Design the hollow screw that clamps a 3.18 mm tube into a 1/4-28 port on top of a solvent bottle cap. Heights are from the port's flat floor. The port's mouth is at 8.5 mm and its full thread reaches down to 2.8 mm. A ferrule stands on the floor: its base is 5.1 mm across and 2.3 mm high, and above that a cone of 3° a side narrows to a 4.1 mm nose at 4.7 mm. The screw must close that nose by 0.2 mm across, with 0.5 mm of travel left for retightening. A coloured finger grip pushes on from above, from 12.9 to 21.9 mm; it has a hexagon bore 6.35 mm across flats and, at mid-length, a bead of 6.46 mm inside diameter that must snap in. Torque reaches 0.4 N m, solvent may splash, and headroom ends at 33 mm. Yearly need: 9,000.

The wall between tube and thread is thin, so the material must be stiff and strong as well as solvent-proof: PPS-GF40. A split mould forms the thread and hexagon without unscrewing, and two core pins form the bore.

When tight, the tip stands 2.8 mm above the floor, 0.5 mm over the ferrule's base. Its inner cone is 8° a side, steeper than the ferrule's, so it bears on the nose and leaves the thin mouth free. To the thread root the wall is 0.7 mm at the nose but only 0.4 mm at the mouth, the spot to test at 0.4 N m.

A 3.35 mm guide centres the tube, and the bore then widens to 4.1 mm at the top, which frees the pin. The hexagon's corners are notched for the grip's bead, square below to stop a push and ramped above so that the grip pulls off. The screw is 23.2 mm long and ends above the grip.

The part in build123d (millimetres):

```python
"""Nut. Z = 0 is its tip, which stands 2.8 mm above the port's floor when tight."""

from math import radians, tan
from build123d import *

PORT_D = 6.35
PORT_DEPTH = 8.5
TUBE_8 = 3.2
HEX_AF, HEX_CORNER, HEX_EDGE, MOUTH_D = 6.35, 3.55, 0.7, 4.1
NUT_L, NUT_THREAD_L = 23.2, 10.1
NUT_DEPTH, NUT_LEAD_IN = 5.7, 0.5  # as deep as the port's full thread allows, with the take-up
NUT_BORE, GUIDE_L, TUBE_PLAY = 3.5, 5, 0.15
FERRULE_L = 4.7
FERRULE_NOSE = 0.45
FERRULE_ANGLE = 3  # slimmer than the nut's cone, which closes the nose and leaves the nut's thin mouth free
CONE_ANGLE, CONE_DEPTH = 8, 2.6
CONE_BITE = 0.2  # by so much across the tight nut closes the ferrule's nose on its tube
SLEEVE_L = 9
BEAD_R, BEAD_W, BEAD_PLAY = 3.23, 0.6, 0.1  # the sleeve's bead snaps 0.3 into notches in the nut's corners
BEAD_H, BEAD_RAMP = 0.45, 0.8  # square against the hand's push; on its ramp it pulls off, to change a colour


def outline(*points):
    """A closed half section of (radius, z) points, to be revolved about Z, or of (x, radius) points, about X."""
    with BuildLine() as line:
        Polyline(*points, close=True)
    return Face(Wire(line.edges()))


def cone_r(tube, z, angle=FERRULE_ANGLE):
    """Radius, at z above the port floor, of a cone through the ferrule's nose."""
    return tube / 2 + FERRULE_NOSE + (FERRULE_L - z) * tan(radians(angle))


def bead(z, play=0):
    """Section of the sleeve's bead at height z; with play, of the notch that takes it."""
    r, half = BEAD_R - play, BEAD_W / 2 + play
    return outline((r, z - half), (r + BEAD_H, z - half), (r + BEAD_H, z + half + BEAD_RAMP), (r, z + half))


def nut_bore(tube, length):
    """Half section of a nut's bore: the cone that closes the ferrule, the tube's guide, and a taper to the mouth."""
    guide = (tube + TUBE_PLAY) / 2
    mouth, root = (cone_r(tube, PORT_DEPTH - NUT_DEPTH + z, CONE_ANGLE) - CONE_BITE / 2 for z in (0, CONE_DEPTH))
    return outline((0, 0), (mouth, 0), (root, CONE_DEPTH), (guide, CONE_DEPTH + 0.2), (guide, GUIDE_L),
                   (NUT_BORE / 2, GUIDE_L + 1), (MOUTH_D / 2, length), (0, length))


tube = TUBE_8

r = PORT_D / 2
with BuildPart() as nut:
    with BuildSketch(Plane.XZ):
        add(outline((0, 0), (r - NUT_LEAD_IN, 0), (r, NUT_LEAD_IN), (r, NUT_THREAD_L), (HEX_CORNER, NUT_THREAD_L + 0.3),
                    (HEX_CORNER, NUT_L - HEX_EDGE), (r - HEX_EDGE / 2, NUT_L), (0, NUT_L)))
        add(nut_bore(tube, NUT_L), mode=Mode.SUBTRACT)
        add(bead(NUT_THREAD_L + SLEEVE_L / 2, BEAD_PLAY), mode=Mode.SUBTRACT)
    revolve(axis=Axis.Z)
    with BuildSketch(Plane.XY.offset(NUT_THREAD_L)):
        Circle(HEX_AF)
        RegularPolygon(HEX_AF / 2, 6, major_radius=False, rotation=30, mode=Mode.SUBTRACT)
    extrude(amount=NUT_L, mode=Mode.SUBTRACT)

result = nut.part
```
